At the end of each forward stroke a slide's moving buffer, 13.5 mm across, runs into a fixed stop that is put in through the side wall of the aluminium body and can be moved by hand to a second, equal seat. Depth counts from the wall's outer face, and length, positive forwards, from a line 7 mm behind the front wall of a window, 14.16 x 16.16 mm with corners of radius 3, that pierces the 13.5 mm wall: the buffer's axis lies at depth 26, level with the window's middle, and must be met at length -4.5. Round the window is a recess, 4 mm deep and 31.4 x 20.4 mm with corners of radius 6.2, centred at length 5.5, with an M4 thread at length 14; a moving tongue passes 9 mm above the axis. The blow is 2,500 N forwards, and 1,500 stops are needed a year.

The blow lands 12.5 mm inside the wall, on a cantilever that takes it at every stroke. It is milled from 42CrMo4, hardened and tempered, and its contact face is ground.

The post, 14 × 16 mm, slides into the window with 0.16 mm of play and bears on its front wall. It is 34.5 mm long, so it reaches past the buffer's far edge at 32.75 mm. From depth 13.5 its rear side is cut back by 2.5 mm, which puts a flat of the full 16 mm height at length -4.5. The remaining 11.5 mm is stressed to 2,500 × 12.5 / (16 × 11.5² / 6) = 89 MPa. Its top is 1 mm below the tongue.

A flange, 31 × 20 × 4 mm, lies flush in the recess and keeps the post from tipping. With the wall's middle as pivot, the screw takes 2,500 × 17.25 / 24 = 1.8 kN, which an M4 holds.

An M4 thread on the post's axis lets the fitter use that same screw as a handle.

CAD program (CadQuery, mm):

```python
"""Counter-stop. A post on a flange; the buffer meets the flat on the post's -x side. x is the length, forwards, and -z the depth."""

import math
import cadquery as cq


class M4:
    d, pitch, drill, clear = 4, 0.7, 3.3, 4.5


RUN_OUT = 2  # pitches of drilled hole under a blind thread
POINT = 140  # of the drills
LEAD_IN = 0.3  # chamfer at the mouth of the threaded hole
POST = (14, 16, 3)  # the counter-stop's post: length along x, height along y, corner radius
POST_REACH = 34.5
POST_BEVEL = 0.5
POST_FLAT, POST_SHANK, POST_ROOT_R = 2.5, 13.5, 1  # beyond its shank the post is cut back, so that the buffer meets a flat of its full height
LUG = (31, 20, 6)  # its flange: length, height, corner radius
LUG_T = 4
LUG_OFFSET = 5.5
LUG_SCREW = 14
SUNK_HEAD = 9  # countersink for ISO 10642 M4
PULL_THREAD = 8  # M4 on the post's axis: the seat screw goes in here as a handle


def tapped(thread, depth, mouth=LEAD_IN):
    """A blind thread, with the drilled hole under it."""
    r, drill_r = thread.d / 2, thread.drill / 2
    drilled = depth + RUN_OUT * thread.pitch
    tip = drilled + drill_r / math.tan(math.radians(POINT / 2))
    return (
        cq.Workplane("XZ")
        .polyline([
            (0, 0),
            (r + mouth, 0),
            (r, -mouth),
            (r, -depth),
            (drill_r, -depth),
            (drill_r, -drilled),
            (0, -tip),
        ])
        .close()
        .revolve(360, (0, 0, 0), (0, 1, 0))
    )


def seat_flange():
    """Its outer face is z = 0; x runs along the housing from the middle of the post."""
    return (
        cq.Workplane("XY")
        .center(LUG_OFFSET, 0)
        .rect(LUG[0], LUG[1])
        .extrude(-LUG_T)
        .edges("|Z")
        .fillet(LUG[2])
        .faces(">Z")
        .workplane(origin=(LUG_SCREW, 0, 0))
        .cskHole(M4.clear, SUNK_HEAD, 90)
    )


post = (
    cq.Workplane("XY")
    .rect(POST[0], POST[1])
    .extrude(-POST_REACH)
    .edges("|Z")
    .fillet(POST[2])
    .faces("<Z")
    .edges()
    .chamfer(POST_BEVEL)
)

cut_back = (
    cq.Workplane("XZ")
    .center(POST_FLAT - POST[0], -POST_SHANK - POST_REACH / 2)
    .rect(POST[0], POST_REACH)
    .extrude(POST[1], both=True)
    .edges("|Y")
    .fillet(POST_ROOT_R)
)

result = seat_flange().union(post).cut(cut_back).cut(tapped(M4, PULL_THREAD))
```
